- Fixes the end of a cross brace to a drone's landing leg.
- The leg is a 20 mm aluminium tube with a 1.5 mm wall. It must not be drilled here.
- Datum: the leg's axis, X towards the brace.
- The brace begins at X 13.5. Its end has a slot 8.1 mm wide and 13.5 mm deep, open along the leg's direction, with an M3 bolt across it at X 18.
- The bolt's head passes through one side of the brace and should bear on this part. Its nut bears on the brace's other side.
- Push or pull along the brace: 100 N, when one foot catches on landing.
- Wet ground, mud, shocks.
- 1,200 a year.

With no hole allowed in the leg, the part has to grip it. One M3 bolt can close a split ring on the tube and hold the brace as well.

The shape is the same all along the leg, so I extrude it in 6061 and saw off 25 mm lengths. Milling finishes the profile, and the bolt hole is drilled across. The ring is 25 mm outside with a 20.04 mm bore, which slides on before the bolt is tightened.

Two lugs reach to X 23, leaving 4 mm to the bottom of the brace's slot. Together they are 8 mm wide and fit that slot. The split between them is 1.8 mm, so each lug is 3.1 mm thick. At 0.7 N m the bolt pulls with 1.2 kN, 6 mm from the ring, which is 175 MPa in a lug 25 mm long; 6061-T6 yields at about 275 MPa. A 3.6 mm split would leave lugs of 2.2 mm, which would see 350 MPa and bend for good instead of tightening the ring. The narrow split is wide enough, as the ring needs only 0.13 mm of it to close on the tube. Across the M3 bolt, 100 N is only 20 MPa.

The part in CadQuery (millimetres):

```python
"""Brace collar."""

import cadquery as cq

CLEAR = {2: 2.4, 3: 3.4, 4: 4.5, 5: 5.5, 6: 6.6}
LEG_D = 20
BRACE_T = 12
BRACE_SCREW = 18
BRACE_COLLAR_H = 25
LEG_COLLAR_D = 25
SLIT = 1.8
BRACE_LUGS = BRACE_T - 4
BRACE_REACH = BRACE_SCREW + 5

lugs = cq.Workplane("XY").box(
    BRACE_REACH, BRACE_LUGS, BRACE_COLLAR_H, centered=(False, True, True)
)
bore = cq.Workplane("XY").circle(LEG_D / 2 + 0.02).extrude(BRACE_COLLAR_H / 2, both=True)
slit = cq.Workplane("XY").box(
    BRACE_REACH, SLIT, BRACE_COLLAR_H, centered=(False, True, True)
)
screw = (
    cq.Workplane("XZ")
    .center(BRACE_SCREW, 0)
    .circle(CLEAR[3] / 2)
    .extrude(BRACE_T, both=True)
)

result = (
    cq.Workplane("XY")
    .circle(LEG_COLLAR_D / 2)
    .extrude(BRACE_COLLAR_H / 2, both=True)
    .union(lugs)
    .edges("|Z")
    .edges(cq.selectors.BoxSelector((0, -BRACE_LUGS, -1), (LEG_COLLAR_D / 2, BRACE_LUGS, 1)))
    .fillet(0.5)
    .cut(bore)
    .cut(slit)
    .cut(screw)
)
```
